For service, the back of a laboratory cabinet must open between two fixed strips, the lower ending at z 115 and the upper starting at z 640, with x measured from the cabinet's left side as seen from the front and z from the bench. The part that closes it lies on the strips and on 20 mm flanges at both sides of the 370 mm wide case, where M4 threads stand at x 12 and 358, z 130, 380 and 630; it must stay above water unions that reach z 98 and below a mains inlet that starts at z 658, and it takes an M4 earth stud at x 34, z 160. Warm air from the electronics has to pass through it while fingers stay away from mains parts, ethanol is wiped over it, and 300 a year are needed at 2.6 kg or less.

The case already offers a flat seat on all four sides, so the cover can be a flat sheet without bends: 1.5 mm DC01 steel, laser-cut, edges brushed and powder-coated. It weighs about 0.194 m² x 11.8 kg/m² = 2.3 kg; 2 mm sheet would weigh 3.1 kg.

It runs from z 103 to 652 and so laps each fixed strip by 12 mm, with 5 mm left to the unions and 6 mm to the mains inlet. At 366 mm wide it stays 2 mm inside the case on either side. The six screw holes are 5 mm, which gives the M4 screws 0.5 mm of play all round to take up errors of the welded case.

Air enters through a row of 14 slots centred at z 190 and leaves through an equal row 400 mm higher, driven by its own warmth. Each row opens 14 x 237 = 3,300 mm². The slots are 60 mm long but only 4 mm wide, too narrow for a finger.

The part in CadQuery (millimetres):

```python
"""Back cover."""

import cadquery as cq

WIDTH = 370
SHEET = 1.5
COVER_SCREWS = [(x, z) for x in (12, WIDTH - 12) for z in (130, 380, 630)]
UPSTAND, LINTEL = 115, 640                  # the edges of the back's two fixed strips
COVER_EARTH = (34, 160)

low, high = UPSTAND - 12, LINTEL + 12
cover = (
    cq.Workplane("XY")
    .center(WIDTH / 2, (low + high) / 2)
    .rect(WIDTH - 4, high - low)
    .extrude(SHEET)
    .edges("|Z")
    .fillet(3)
)

screws = cq.Workplane("XY").pushPoints(COVER_SCREWS).circle(5 / 2).extrude(SHEET)
earth = cq.Workplane("XY").pushPoints([COVER_EARTH]).circle(4 / 2).extrude(SHEET)
slots = (
    cq.Workplane("XY")
    .center(WIDTH / 2, (190 + 590) / 2)
    .rarray(20, 590 - 190, 14, 2)
    .slot2D(60, 4, 90)
    .extrude(SHEET)
)

result = cover.cut(screws).cut(earth).cut(slots)
```
